Design the plate on top of a floor pedestal, where up to four floor beams meet at right angles.

- Each beam is 21 mm wide and 30 mm high, lies flat on the plate and ends 15 mm from the pedestal's axis.
- One M6 × 35 screw per beam passes down through it, 25 mm from the axis. It is tightened to 2.5 Nm, and must find at least 4 pitches of thread.
- From below comes a rod with a 28 mm flange and an 11 mm hexagon. Its end is riveted over to 14.5 mm across and 2 mm high.
- Floor tiles hang 7 mm above the plate's top; the plugs under their corners leave 5.8 mm.
- One beam end may press with 2,950 N.
- Static drains through the joints.
- Yearly need: 800,000.

A 70 mm square of 3 mm S235 gives each beam 20 mm of bearing. A progressive die makes it complete, tapping included, which this quantity justifies. A beam end's 2,950 N, 11 mm outside the flange, could make 2,950 × 11 / 105 = 309 MPa, above yield; to be tested.

Three millimetres hold only three pitches of M6. So the metal of each hole is drawn down into a collar 9 mm across and 1.3 mm high, which makes 4.3 pitches without a welded nut. With 30 mm of beam above, the 35 mm screw passes right through the thread.

The centre is dished 1 mm, so the rivet stands only 1 mm above the plate. The dish is 30 mm across at the top and stops where the beams begin; its floor, 28 mm across, lies wholly on the rod's flange. The hexagon hole stops the plate turning on the rod. Four 5.5 mm holes sit in the corners. Zinc plating keeps the contacts conductive.

The part in OpenSCAD (millimetres):

```openscad
/* Head plate. */

$fn = 96;

SCREW_D = 6;
SCREW_OFFSET = 25;  // from the pedestal's axis
HEAD = 70;
HEAD_T = 3;
HEAD_CORNER = 4;
HEAD_HOLE = 5.5;
HEAD_HOLE_PITCH = 57;
DISH_D = 28;
DISH_DEPTH = 1;
THREAD_COLLAR_H = 1.3;  // drawn down round each M6 thread from the metal of its hole
SPIGOT_AF = 11;  // a hexagon keys the rod to the head plate; riveting swells it to fill the hole
EPS = 0.01;

// the cone runs on past its wide end by EPS
module dish() {
    cylinder(h = DISH_DEPTH + EPS, r1 = DISH_D / 2, r2 = DISH_D / 2 + DISH_DEPTH + EPS);
}

module spigot() {
    cylinder(h = 2 * HEAD_T, d = SPIGOT_AF / cos(30), center = true, $fn = 6);
}

module at_screws() {
    for (a = [0 : 90 : 270])
        rotate(a) translate([SCREW_OFFSET, 0, 0]) children();
}

module collars() {
    at_screws()
        translate([0, 0, -THREAD_COLLAR_H])
            cylinder(h = THREAD_COLLAR_H + EPS, d = SCREW_D + HEAD_T);
}

module head() {
    difference() {
        union() {
            linear_extrude(HEAD_T)
                offset(r = HEAD_CORNER)
                    square(HEAD - 2 * HEAD_CORNER, center = true);
            translate([0, 0, -DISH_DEPTH]) dish();
            collars();
        }
        translate([0, 0, HEAD_T - DISH_DEPTH]) dish();
        spigot();
    }
}

module hole(d) {
    translate([0, 0, -THREAD_COLLAR_H - EPS])
        cylinder(h = THREAD_COLLAR_H + HEAD_T + 2 * EPS, d = d);
}

difference() {
    head();
    at_screws() hole(SCREW_D);  // tapped M6, one for each stringer of a whole floor
    for (x = [-1, 1], y = [-1, 1])
        translate([x, y, 0] * HEAD_HOLE_PITCH / 2) hole(HEAD_HOLE);
}
```
